- Keeps rain out of a drone's electronics bay, between the rim of the body and the canopy above it.
- The rim is flat and 3.2 mm wide. Its outer edge has straight sides. From the body's centre, the corners of one quarter are at (179.5, 33.7), (143.5, 62.7), (119.0, 138.5) and (50.0, 178.4) mm; the other quarters mirror it.
- In the middle of the front side, at −Y, a cable port 18 mm wide cuts through the rim. A rubber bung fills it level with the rim, but for two slots 3 mm wide that are open at the top. A 3 mm lead lies in each, with its top 0.5 mm below the rim.
- The canopy's lower edge is 2 mm wide and flush with the rim's outer edge, so it presses on the outer 2 mm of the rim's width.
- When its six screws are seated, the canopy stands 2 mm above the rim all round. The screws stop on bosses, so they can't pull it lower.
- The canopy is a thin moulding and must not bow between screws.
- It comes off for service and goes back on, outdoors, at −20 to +40 °C.
- 300 a year.

The gap is fixed at 2 mm and the canopy is thin, so the seal has to be soft and take up unevenness by its own squeeze. I choose closed-cell EPDM foam, 3 mm thick. The seated canopy squeezes it by a third, which leaves 1 mm to follow a wavy rim. Solid rubber squeezed as far would push the canopy up between its screws.

The ring follows the rim's outer edge, where the canopy presses on 2 mm of it. It covers the rim's full width of 3.2 mm, because the inner 1.2 mm gives the adhesive more to hold. It is one closed piece, so there is no joint to leak at a corner.

The weak spot is over the bung. The foam can swell at most 1 mm into the slots, but beside the round leads they are up to 2 mm deep. A fine passage stays open along each lead, and rain can creep in. The slots must be filled level with the rim with butyl sealant before the ring is stuck down.

It is laser cut from self-adhesive sheet. At 300 a year that needs no die. The adhesive holds it to the body when the canopy is lifted off.

The part in CadQuery (millimetres):

```python
"""Canopy gasket."""

import math
import cadquery as cq

ARM_STEP = 60
SOCKET_R = 180
DRAFT = 1
SOCKET_HALF, SOCKET_NOSE_HALF = 34, 46
WAIST = (144, 63)
BODY_HALF_H = 30
RIM_W = 3.2
GASKET_T = 3


def tan(degrees):
    return math.tan(math.radians(degrees))


def polar(r, degrees):
    return r * math.cos(math.radians(degrees)), r * math.sin(math.radians(degrees))


def inset(points, by):
    """An anticlockwise polygon with each side moved inward."""
    moved = []
    for before, here, after in zip(points[-1:] + points[:-1], points, points[1:] + points[:1]):
        u = (cq.Vector(here) - cq.Vector(before)).normalized()
        v = (cq.Vector(after) - cq.Vector(here)).normalized()
        shift = cq.Vector(-u.y - v.y, u.x + v.x) * (by / (1 + u.dot(v)))
        moved.append((here[0] + shift.x, here[1] + shift.y))
    return moved


def body_plan():
    centre, along = cq.Vector(polar(SOCKET_R, ARM_STEP)), cq.Vector(polar(1, ARM_STEP + 90))
    quarter = [
        (SOCKET_R, SOCKET_HALF),
        WAIST,
        (centre - along * SOCKET_HALF).toTuple()[:2],
        (centre + along * SOCKET_NOSE_HALF).toTuple()[:2],
    ]
    half = quarter + [(-x, y) for x, y in reversed(quarter)]
    return half + [(-x, -y) for x, y in half]


BODY_PLAN = body_plan()
GASKET_OUT = inset(BODY_PLAN, BODY_HALF_H * tan(DRAFT))
GASKET_IN = inset(GASKET_OUT, RIM_W)


def make_canopy_gasket():
    return (
        cq.Workplane("XY")
        .polyline(GASKET_OUT).close()
        .polyline(GASKET_IN).close()
        .extrude(GASKET_T)
    )


result = make_canopy_gasket()
```
